This axle carries the fastest gear after the motor in a toy gearbox, and turns with it at up to 2,270 rpm. Positions are measured along the axle from the gearbox's middle plane. It runs in two greased blind holes of 2.12 mm diameter in plastic, with mouths at ±16 mm and bottoms at ±18.15 mm. The acetal gear has a 1.94 mm bore and must sit from 10.4 to 15.6 mm without creeping along. Tooth forces are 1.8 N on its pinion and 0.6 N on its wheel. Between -15.5 and 9.5 mm a flat of the motor can lies only 1.65 mm from the axle's centre line. Yearly need: 200,000.

Strength hardly matters here. Even with both tooth forces added, 2.4 N acting 5 mm from the nearer bearing gives about 10 N mm, or 13 MPa in a 2 mm axle. What matters is that the gear stays in line with its neighbours.

A plain wire would leave its position to the press. I give the axle a thicker middle, 2.5 mm across, that ends at 10.4 mm, so the gear is pushed on until it meets the shoulder. The seat is knurled to grip the acetal. The 2.5 mm body clears the motor can by 0.4 mm.

Both ends are 2.0 mm, for 0.12 mm of play in the holes. The length of 36 mm leaves 0.3 mm of end play, and the tips are chamfered to find the holes when the case closes. Cold heading from C10C wire forms both reduced ends without chips, which suits 200,000 a year better than turning.

The part in FreeCAD (millimetres):

```python
"""First axle."""

import FreeCAD as App
import Part
from FreeCAD import Vector

THIN_WALL = 1.6
PINION_END = (10.4, 7.8, 1.4)
AXLE_D = 2
AXLE_LENGTH = 36
AXLE_BODY_D = 2.5
CASE_HALF = 17.6


def axle_profile(stage):
    """The gear is pressed on a knurl, up to the shoulder of the axle's body. The knurl isn't drawn: its seat is a plain cylinder here."""
    radius, body, half, journal = AXLE_D / 2, AXLE_BODY_D / 2, AXLE_LENGTH / 2, CASE_HALF - THIN_WALL - 1
    return [(0, -half), (radius - 0.3, -half), (radius, 0.3 - half), (radius, -journal), (body, 0.6 - journal), (body, PINION_END[stage]), (radius, PINION_END[stage]),
            (radius, half - 0.3), (radius - 0.3, half), (0, half)]


profile = axle_profile(0)

points = [Vector(r, 0, z) for r, z in profile]
piece = Part.Face(Part.makePolygon(points + points[:1])).revolve(Vector(0, 0, 0), Vector(0, 0, 1), 360)

result = piece
Part.show(result)
```
